Small plugs, 18 mm long, slide crosswise down a chute 18.8 mm wide, and this is the chute's front side wall. Taking the floor's lower end as zero, the middle line of its 1 mm sheet runs through (-315.7, 154.6), (-299.7, 153.6), (-181.7, 67.6), (-25.7, 0) and (0, 0) mm, with bend radii of 25, 60 and 40 mm. A removable cover of the same sheet runs 4 mm above it, middle line to middle line. Its three M3-threaded lugs sit 7.5 mm above the middle line: 13 and 110 mm past the first bend corner, and 137 mm past the second. A solid gate closes the last 9.7 mm, from 3.5 to 23.6 mm up. Plugs arrive from a vibrating outlet that swings 0.8 mm sideways. Sixty machines a year use one each.

The wall is flat but follows a bent path, which a laser cuts directly from sheet. It is 1.5 mm thick, in 304, so it welds to the floor and gate and stays smooth without a coat that plugs would rub off.

The edge runs 2.5 mm below the floor's middle line, which leaves a ledge for the weld. It runs 7 mm above that line, so the cover lies between the walls and no plug can climb out. Three round ears, 8 mm across, rise over the lugs. Their 3.4 mm holes let the cover's screws out without touching the welds.

At the lower end the wall rises to 23.6 mm, the gate's full height, so the gate can be welded along its side.

At the mouth the inner face is ground back by 1.2 mm over 8 mm. That exceeds the outlet's swing of 0.8 mm, so an arriving plug doesn't catch on the edge.

The model, in build123d:

```python
"""Chute cheek, lying on its inner face. The lower end of the floor's middle line is at x = -4.3, y = -22.6 here, not at zero."""

import math
from build123d import *

UP = (0, 0, 1)
LEFT = (-1, 0, 0)
RIGHT = (1, 0, 0)
BACK = (0, 1, 0)
LOW = (Align.CENTER, Align.CENTER, Align.MIN)
CLEAR = {3: 3.4, 4: 4.5, 5: 5.5, 6: 6.6, 8: 9, 10: 11, 12: 13.5}  # ISO 273 clearance holes
STROKE = {"level press": 10, "level draw": 15, "blades": 15, "strip pull": 20, "separator": 20, "insertion": 40, "iron": 30, "solder guide": 15, "release": 10}
PLUG_SLOT = 8.6
PLUG_FLOOR = -3
PLUG_LONG = 18
LANE = PLUG_LONG + 0.8
POCKET_Z = PLUG_FLOOR + 0.5 - STROKE["separator"]
CHUTE = [(-320, 132), (-304, 131, 25), (-186, 45, 60), (-30, POCKET_Z - 0.1, 40), (-PLUG_SLOT / 2, POCKET_Z - 0.1)]
CHUTE_T = 1
CHUTE_RISE = 4
CHEEK_T = (1.5, 3)
CHEEK_FLARE = (8, 1.2)
GATE = ((-14, CHUTE[-1][0]), (-LANE / 2, LANE / 2), (CHUTE[-1][1] + CHUTE_RISE - CHUTE_T / 2, 1))
LUG, LUGS_ALONG = (8, 6), [(1, 13), (1, 110), (2, 137)]  # the straight of the chute that each lies on, and how far along it
JET_ALONG = (2, 45)
FORK_ALONG = 40


def at(point, way=UP, x=None):
    """A place whose z points along way."""
    return Plane(origin=point, x_dir=x or (BACK if way in (LEFT, RIGHT) else RIGHT), z_dir=way).location


def boss(points, way, d, length, mode=Mode.ADD):
    with Locations(*[at(point, way) for point in points]):
        Cylinder(d / 2, length, align=LOW, mode=mode)


def drill(points, way, d, depth):
    boss(points, way, d, depth, Mode.SUBTRACT)


def outline(corners):
    with BuildSketch() as sketch:
        Polygon(*[corner[:2] for corner in corners], align=None)
        for corner in corners:
            if len(corner) == 3:
                fillet(sketch.vertices().sort_by_distance(corner[:2])[0], corner[2])
    return sketch.sketch


def slab(sketch, axis, span, mode=Mode.ADD):
    """Extrudes a sketch between two stations on an axis. Its u and v are y and z for X, x and z for Y, x and y for Z."""
    plane, way = {"X": (Plane.YZ, RIGHT), "Y": (Plane.XZ, BACK), "Z": (Plane.XY, UP)}[axis]
    extrude(Pos(Vector(way) * span[0]) * (plane * sketch), amount=span[1] - span[0], dir=way, mode=mode)


def beside(path, off):
    """The line that runs off to the left of a path, with its bends concentric."""
    points = [Vector(corner[:2]) for corner in path]
    ways = [(b - a).normalized() for a, b in zip(points, points[1:])]
    line = []
    for corner, point, a, b in zip(path, points, ways[:1] + ways, ways + ways[-1:]):
        spot = point + Vector(-a.Y - b.Y, a.X + b.X) * (off / (1 + a.dot(b)))
        line.append((spot.X, spot.Y, *[radius - math.copysign(1, a.cross(b).Z) * off for radius in corner[2:]]))
    return line


CHUTE_SLOPES = [math.degrees(math.atan2(a[1] - b[1], b[0] - a[0])) for a, b in zip(CHUTE, CHUTE[1:])]
FORK_PLACE, JET_PLACE, *LUG_PLACES = (Pos(CHUTE[k][0], 0, CHUTE[k][1]) * Rot(0, CHUTE_SLOPES[k], 0) * Pos(along, 0, 0) for k, along in [(1, FORK_ALONG), JET_ALONG, *LUGS_ALONG])
LUG_Z = CHUTE_RISE + (CHUTE_T + LUG[1]) / 2


def chute_cheek(t, lane_side):
    """Lies flat, with the chute's z as its y. Its face toward the lane, the top (1) or the underside (-1), is flared at the mouth."""
    (x0, z0), ((gate, _), _, (_, top)), (long, deep), below, above = CHUTE[0], GATE, CHEEK_FLARE, 2.5, 7
    lower, upper = beside(CHUTE, -below), beside(CHUTE, above)
    tower = [(gate, upper[-1][1]), (gate, top), (upper[-1][0], top)]
    lugs = [tuple((lug * Pos(0, 0, LUG_Z)).position)[::2] for lug in LUG_PLACES]
    slab(outline([(x0, z0 - below), *lower[1:], *tower[::-1], *upper[-2:0:-1], (x0, z0 + above)]), "Z", (0, t))
    boss([(x, y, 0) for x, y in lugs], UP, LUG[0], t)
    drill([(x, y, 0) for x, y in lugs], UP, CLEAR[3], t)
    face = t * (lane_side > 0)
    slab(outline([(x0, face), (x0 + long, face), (x0, face - lane_side * deep)]), "Y", (z0 - 2 * below, z0 + 2 * above), Mode.SUBTRACT)


with BuildPart() as cheek:
    chute_cheek(CHEEK_T[0], -1)

result = cheek.part
```
